Crank for a three-plunger spray pump: stroke 12 mm, throws 120° apart. Datum is the middle throw; the others are 35 mm to either side. Split connecting rods of aluminium, 12 mm wide, run on the throws without shells, and their bores will follow your pins.

Two 6204 bearings (20 x 47 x 14) have their outer faces at 67 mm either side. The crankcase is one piece, so the crank goes in sideways through a bearing's 47 mm seat.

On one side a gear, bore 17, occupies 83 to 99 mm from the datum. It has a 5 mm key and is clamped endwise by an M6 screw with a washer.

Each plunger pushes with up to 530 N; the crank turns at 1,690 rpm with about 3.6 N m, splashed with oil. 40 a year, and the customer's workshop must be able to have one remade.

The bearing seat decides the shape: whatever passes it must be under 47 mm. I make the webs 38 mm round. With 6 mm of throw, a 24 mm pin reaches 18 mm from the axis, so it still lies inside the web. The whole crank comes out of one bar, and any shop with a lathe and a mill can remake it, with hardening and grinding sent out. A forging wouldn't pay at 40 a year.

If all three plungers pushed at once, the middle pin would bend by 29 N m, which is 21 MPa. Wear sets its size instead: 530 N on 24 x 12 mm is 1.8 MPa. The pins are induction hardened and ground, since aluminium runs on them directly. They are 12.4 long for the 12 mm rods.

Shoulders of 26 mm meet only the bearings' inner rings. The nose ends 0.5 mm inside the gear's face, so the washer clamps the gear and not the shaft.

The model, in OpenSCAD:

```openscad
// Crank.

$fn = 96;
eps = 0.01;

M6 = 6;
PITCH = 1;  // M6
CORE = 5;
BORE_PITCH = 35;
THROW = 6;
BORES = [for (k = [-1:1]) k * BORE_PITCH];
THROW_ANGLES = [0, 120, 240];
CASE_W = 134;
BEARING_6204 = [20, 47, 14];
PIN_D = 24;
ROD_T = 12;
WEB_D = 38;
GEAR_W = 16;
GEAR_X = -99;
GEAR_SEAT = 17;
CRANK_THREAD = 12;

SHOULDER_Z = CASE_W / 2 - BEARING_6204[2];
GEAR_KEY = 12;  // length of the DIN 6885 5 x 5 keys
KEY_W = 5;
PIN_L = ROD_T + 0.4;

// Blind threads, drilled three pitches deeper, that end in a 140 degree drill point.
module tapped(d, core, pitch, depth) {
    drill = depth + 3 * pitch;
    rotate_extrude()
        polygon([
            [0, -eps], [d / 2, -eps], [d / 2, depth], [core / 2, depth],
            [core / 2, drill], [0, drill + core / 2 * tan(20)]
        ]);
}

// A slot along z, cut towards +x.
module key_slot(length, width, depth) {
    rotate([90, 0, 90])
        linear_extrude(depth)
            hull()
                for (s = [-1, 1])
                    translate([0, s * (length - width) / 2])
                        circle(d = width);
}

// Along z; the throws are turned out of the webs afterwards.
module crank_profile() {
    seat = GEAR_SEAT / 2 - 0.01;
    journal = BEARING_6204[0] / 2 + 0.005;
    web = WEB_D / 2;
    nose = GEAR_X + 0.5;
    polygon([
        [0, nose], [seat - 0.5, nose], [seat, nose + 0.5],
        [seat, GEAR_X + GEAR_W], [journal - 0.3, GEAR_X + GEAR_W],
        [journal, GEAR_X + GEAR_W + 0.8], [journal, -SHOULDER_Z],
        [13, -SHOULDER_Z], [13, 3 - SHOULDER_Z],
        [web, 3 - SHOULDER_Z], [web, SHOULDER_Z - 3],
        [13, SHOULDER_Z - 3], [13, SHOULDER_Z],
        [journal, SHOULDER_Z], [journal, CASE_W / 2 - 0.5],
        [journal - 0.5, CASE_W / 2], [0, CASE_W / 2]
    ]);
}

module crank() {
    difference() {
        union() {
            difference() {
                rotate_extrude() crank_profile();
                for (z = BORES)
                    translate([0, 0, z])
                        cylinder(d = WEB_D + 2, h = PIN_L, center = true);
            }
            // Crank pins, sunk slightly into the webs
            for (i = [0:2])
                rotate(THROW_ANGLES[i])
                    translate([THROW, 0, BORES[i]])
                        cylinder(d = PIN_D - 0.05, h = PIN_L + 2 * eps, center = true);
        }
        translate([GEAR_SEAT / 2 - 3, 0, GEAR_X + GEAR_W / 2])
            key_slot(GEAR_KEY, KEY_W, 4);
        translate([0, 0, GEAR_X + 0.5])
            tapped(M6, CORE, PITCH, CRANK_THREAD);
    }
}

crank();
```
